One piece closes a small quadcopter's belly and sheds the heat of its electronics. Datum: the belly face it seats on, z up, y toward the tail, x from the middle; millimetres.

- Belly: opening 29 × 86, centred at y 1; 2 mm screws at (±12.5, −47.5) and (±12.5, 49.5).
- Radio, 2 W: board underside at z 4.5, M2 screws on 21 × 39 about y −4; its can, 20 × 28, reaches down to z 2.
- Power board: underside at z 10.4; four motor bridges, 4 × 12, at (±11, −34.5) and (±11, 27), 12 A each at most.
- Gap pads, 0.8 when squeezed, go under can and bridges.
- Payload, 80 g: two M3 screws from behind at x ±10, z 9. The stern wall stands at y 64 there, leaning back 4° upward.

Skids leave 34.5 of width. The ground is 11 below the seat; keep 6 clear. Dry outdoor use; 3,000 a year.

The piece must touch hot parts at two heights, carry threads and cool from below, so I cast it in A380: one shot gives plate, pedestals and fins.

- The plate is 34 wide and 1.5 thick. Seven fins, 86 long and 3 deep, end 4.5 under the seat and leave 6.5 to the ground. They taper 4° to leave the die.
- A raised block ends at z 1.2 and four pedestals at z 9.6, each one squeezed pad below its heat source. The pedestals widen 1.5° toward their feet, which have 0.6 fillets.
- Four posts hold the radio at z 4.5. They are cast solid, then drilled and tapped M2, 3.7 deep.
- Two lugs, 7 wide, rise behind the stern and lean with it, 0.25 clear. They give the M3 threads about 4.5 mm, one and a half diameters.

CAD program (FreeCAD, mm):

```python
"""Heat plate."""

import math
import FreeCAD as App
import Part
from FreeCAD import Vector

BELLY_Z = 11
SEAM = 49
STERN = (0, 66, SEAM, 90, -4)
BOSS_D = 4.4
PLATE_SCREWS = [(12.5, -47.5), (12.5, 49.5)]
POWER_Z = 21.4
PLATE_W = 34
PLATE_SPAN = (-52, 69)
PLATE_T = 1.5
OPENING_L = 86
OPENING_Y = 1
FINS, FIN_PITCH, FIN_H, FIN_T = 7, 4.4, 3, 1.6
PEDESTAL, PEDESTALS = (4, 12), [(11, -34.5), (11, 27)]  # one under each motor's bridges
MOUNT_X, MOUNT_Z, MOUNT_W, MOUNT_D = 10, 20, 7, 3  # two M3 lugs behind the stern carry the payload
RADIO_Y = -4
RADIO_Z = 15.5
RADIO_HOLES = (21, 39)
CAN = (20, 28, 2.5)
THERMAL_T = 0.8
RADIO_TAPPED, RADIO_DRILLED = 3.7, 4.4


def tan(degrees):
    return math.tan(math.radians(degrees))


def rounded_rectangle(width, length, radius, x, y, z):
    """A wire around (x, y, z); its short sides vanish when the radius is half the width."""
    up = Vector(0, 0, 1)
    dx, dy = width / 2 - radius, length / 2 - radius
    if dx < 1e-6:
        return Part.Wire([
            Part.makeLine(Vector(x + radius, y - dy, z), Vector(x + radius, y + dy, z)),
            Part.makeCircle(radius, Vector(x, y + dy, z), up, 0, 180),
            Part.makeLine(Vector(x - radius, y + dy, z), Vector(x - radius, y - dy, z)),
            Part.makeCircle(radius, Vector(x, y - dy, z), up, 180, 360),
        ])
    return Part.Wire([
        Part.makeLine(Vector(x + dx + radius, y - dy, z), Vector(x + dx + radius, y + dy, z)),
        Part.makeCircle(radius, Vector(x + dx, y + dy, z), up, 0, 90),
        Part.makeLine(Vector(x + dx, y + dy + radius, z), Vector(x - dx, y + dy + radius, z)),
        Part.makeCircle(radius, Vector(x - dx, y + dy, z), up, 90, 180),
        Part.makeLine(Vector(x - dx - radius, y + dy, z), Vector(x - dx - radius, y - dy, z)),
        Part.makeCircle(radius, Vector(x - dx, y - dy, z), up, 180, 270),
        Part.makeLine(Vector(x - dx, y - dy - radius, z), Vector(x + dx, y - dy - radius, z)),
        Part.makeCircle(radius, Vector(x + dx, y - dy, z), up, 270, 360),
    ])


def drafted(width, length, radius, x, y, z, height, taper):
    """A rounded block from z to z + height, narrowing by taper on the way."""
    inset = abs(height) * tan(taper)
    start = rounded_rectangle(width, length, radius, x, y, z)
    end = rounded_rectangle(width - 2 * inset, length - 2 * inset, radius - inset, x, y, z + height)
    return Part.makeLoft([start, end], True, True)


def peg(d, root, tip, draft):
    """A boss or a core pin along z, d across at its tip and wider toward its root."""
    grown = d / 2 + abs(tip - root) * tan(draft)
    return Part.makeCone(grown, d / 2, abs(tip - root), Vector(0, 0, root), Vector(0, 0, tip - root))


def rod(d, start, end):
    axis = Vector(*end) - Vector(*start)
    return Part.makeCylinder(d / 2, axis.Length, Vector(*start), axis)


def pairs(*points):
    return [(side * x, y) for x, y in points for side in (1, -1)]


def grid(width, length, y=0):
    return pairs((width / 2, y - length / 2), (width / 2, y + length / 2))


def mount_lug():
    """A drafted lug at x = 0, its edges rounded, standing on z = 0."""
    hole_z = MOUNT_Z - BELLY_Z
    low, high = -3, hole_z + MOUNT_W / 2

    def front(z):
        return STERN[1] + 0.25 + (z - (SEAM - BELLY_Z)) * tan(4)

    def back(z):
        return PLATE_SPAN[1] - 0.1 - z * tan(1)

    def half(z):
        return MOUNT_W / 2 - (z - hole_z) * tan(2)

    side = [(front(low), low), (back(low), low), (back(high), high), (front(high), high)]
    face = [(-half(low), low), (half(low), low), (half(high), high), (-half(high), high)]
    side = Part.Face(Part.makePolygon([Vector(-10, y, z) for y, z in side + side[:1]])).extrude(Vector(20, 0, 0))
    face = Part.Face(Part.makePolygon([Vector(x, STERN[1] - 10, z) for x, z in face + face[:1]])).extrude(Vector(0, 20, 0))
    lug = side.common(face).Solids[0]
    lug = lug.makeFillet(1, lug.Edges)
    return lug.common(Part.makeBox(20, 20, 20, Vector(-10, STERN[1] - 10, 0)))


def heat_plate_casting():
    """Built with its seat on the belly at z = 0."""
    front, back = PLATE_SPAN
    plate = drafted(PLATE_W, back - front, 3, 0, (front + back) / 2, 0, -PLATE_T, 3)
    parts = [drafted(FIN_T, OPENING_L, FIN_T / 2, (i - (FINS - 1) / 2) * FIN_PITCH, OPENING_Y, -PLATE_T, -FIN_H, 4) for i in range(FINS)]
    parts.append(drafted(CAN[0], CAN[1], 2, 0, RADIO_Y, 0, RADIO_Z - CAN[2] - THERMAL_T - BELLY_Z, 5))
    for x, y in grid(*RADIO_HOLES, RADIO_Y):
        parts.append(peg(BOSS_D, 0, RADIO_Z - BELLY_Z, 3).translated(Vector(x, y, 0)))
    pedestal_z = POWER_Z - THERMAL_T - BELLY_Z
    for x, y in pairs(*PEDESTALS):
        parts.append(drafted(*PEDESTAL, 1, x, y, pedestal_z, -pedestal_z, -1.5))
    plate = plate.multiFuse(parts).removeSplitter()

    edges = []
    for z in (0, -PLATE_T):
        for face in plate.Faces:
            if face.BoundBox.ZLength < 0.01 and abs(face.CenterOfMass.z - z) < 0.01:
                outer = face.OuterWire
                edges += [edge for wire in face.Wires if not wire.isSame(outer) for edge in wire.Edges]
    plate = plate.makeFillet(0.6, edges)

    lug = mount_lug()
    plate = plate.multiFuse([lug.translated(Vector(x, y, 0)) for x, y in pairs((MOUNT_X, 0))]).removeSplitter()
    for x, y in pairs(*PLATE_SCREWS):
        plate = plate.cut(Part.makeCylinder(1.25, PLATE_T, Vector(x, y, -PLATE_T)))
    return plate


def mount_holes():
    """Mouth and far end of each M3 hole, in the heat plate's frame."""
    return [[(x, y, MOUNT_Z - BELLY_Z) for y in (PLATE_SPAN[1] - 0.2, STERN[1] - 2)] for x in (MOUNT_X, -MOUNT_X)]


def make_heat_plate():
    plate = heat_plate_casting()
    down = Vector(0, 0, -1)
    for x, y in grid(*RADIO_HOLES, RADIO_Y):
        top = Vector(x, y, RADIO_Z - BELLY_Z)
        plate = plate.cut(Part.makeCylinder(0.8, RADIO_DRILLED, top, down))
        plate = plate.cut(Part.makeCylinder(1, RADIO_TAPPED, top, down))  # M2
    for ends in mount_holes():
        plate = plate.cut(rod(MOUNT_D, *ends))
    return plate


result = make_heat_plate()
Part.show(result)
```
